Each control surface of a model aircraft is moved by a thin push wire, and this end piece couples the wire to the surface's horn. The horn is a blade 1.6 mm thick with a 2.25 mm eye, 2.5 mm from its tip, and it swings up to 25° either way. The wire is 1.4 mm steel with an M1.6 thread 8 mm long. Servo and horn are fixed, so the pilot sets the surface level by uncoupling this piece by hand, turning it on the thread and coupling it again, many times over. The largest pull, with the servo stalled at the end of its travel, is 24 N. Short rings of silicone tube, 2.5 mm bore, are at hand to secure it. Four go on each aircraft, 24,000 a year.

Repeated opening by hand calls for a springy plastic, so this is one injection-moulded piece of PA6 with its own pin. No loose pin can be lost in the grass.

Two cheeks 1.2 mm thick stand 2 mm apart, 0.2 mm clear of the blade on each side. They are 13 mm long from pin to root, long enough to flex. The 2 mm pin fills most of the horn's eye. Its 1.8 mm neck sits in a 1.9 mm hole in the other cheek, behind a 2 mm bead that snaps through. At 24 N, shared by both cheeks, the neck sees about 5 MPa in shear.

The piece is moulded with the pin's cheek standing open, so the mould can reach the pin. The cheek therefore springs outward, and a silicone ring stretched over the 4.4 mm square section holds it shut.

The 4 mm barrel takes 7 mm of thread, and one turn moves it 0.35 mm.

The part in build123d (millimetres):

```python
"""Clevis."""

from build123d import *

GLUE = 0.05  # gap on each side of the other cheek, to the pin's shoulder and to its bead
LEAD_IN = 0.3
CLEVIS_L, CLEVIS_D, CLEVIS_W, CLEVIS_H, CLEVIS_GAP, CLEVIS_THROAT = 21, 4, 4.4, 4.4, 2, 13
CLEVIS_PIN_D = 2
CLEVIS_NECK_D = 1.8
CLEVIS_HOLE = 1.9
CLEVIS_BEAD = 0.6
WIRE_THREAD = 1.6
SIDE = Plane.XZ  # sketches in X and Z; a negative amount goes toward +Y
FOOT = (Align.CENTER, Align.CENTER, Align.MIN)


def clevis_cheek(side):
    """The cheek on +y carries the pin."""
    with BuildPart() as cheek:
        with BuildSketch(SIDE.offset(-side * CLEVIS_GAP / 2)):
            SlotCenterPoint((CLEVIS_THROAT / 2, 0), (0, 0), CLEVIS_H)
        extrude(amount=side * (CLEVIS_GAP - CLEVIS_W) / 2)
        if side > 0:
            pin, neck, shoulder, back = CLEVIS_PIN_D / 2, CLEVIS_NECK_D / 2, GLUE - CLEVIS_GAP / 2, -CLEVIS_W / 2 - GLUE
            with BuildSketch():
                Polygon((0, CLEVIS_GAP / 2), (0, back - CLEVIS_BEAD), (neck - LEAD_IN, back - CLEVIS_BEAD), (pin, back - 0.1), (neck, back), (neck, shoulder),
                        (pin, shoulder), (pin, CLEVIS_GAP / 2), align=None)
            revolve(axis=Axis.Y)
    return cheek.part


bore = WIRE_THREAD
opened = 0  # degrees; drawn shut, as on the horn, but moulded with the pin's cheek at 17

root = Axis((CLEVIS_THROAT, (CLEVIS_GAP + CLEVIS_W) / 4, 0), (0, 0, 1))
with BuildPart() as clevis:
    add(clevis_cheek(-1))
    Cylinder(CLEVIS_HOLE / 2, 2 * CLEVIS_W, rotation=(90, 0, 0), mode=Mode.SUBTRACT)
    with BuildSketch(SIDE):
        with Locations((CLEVIS_THROAT, 0)):
            Rectangle(CLEVIS_D - 1, CLEVIS_H, align=(Align.MIN, Align.CENTER))
    extrude(amount=CLEVIS_W / 2, both=True)
    add(clevis_cheek(1).rotate(root, -opened))
    with Locations(Pos(CLEVIS_THROAT + 1, 0, 0) * Rot(0, 90, 0)):
        Cylinder(CLEVIS_D / 2, CLEVIS_L - CLEVIS_THROAT - 1, align=FOOT)
    with Locations(Pos(CLEVIS_THROAT - 1, 0, 0) * Rot(0, 90, 0)):
        Cylinder(bore / 2, CLEVIS_L, align=FOOT, mode=Mode.SUBTRACT)

result = clevis.part
```
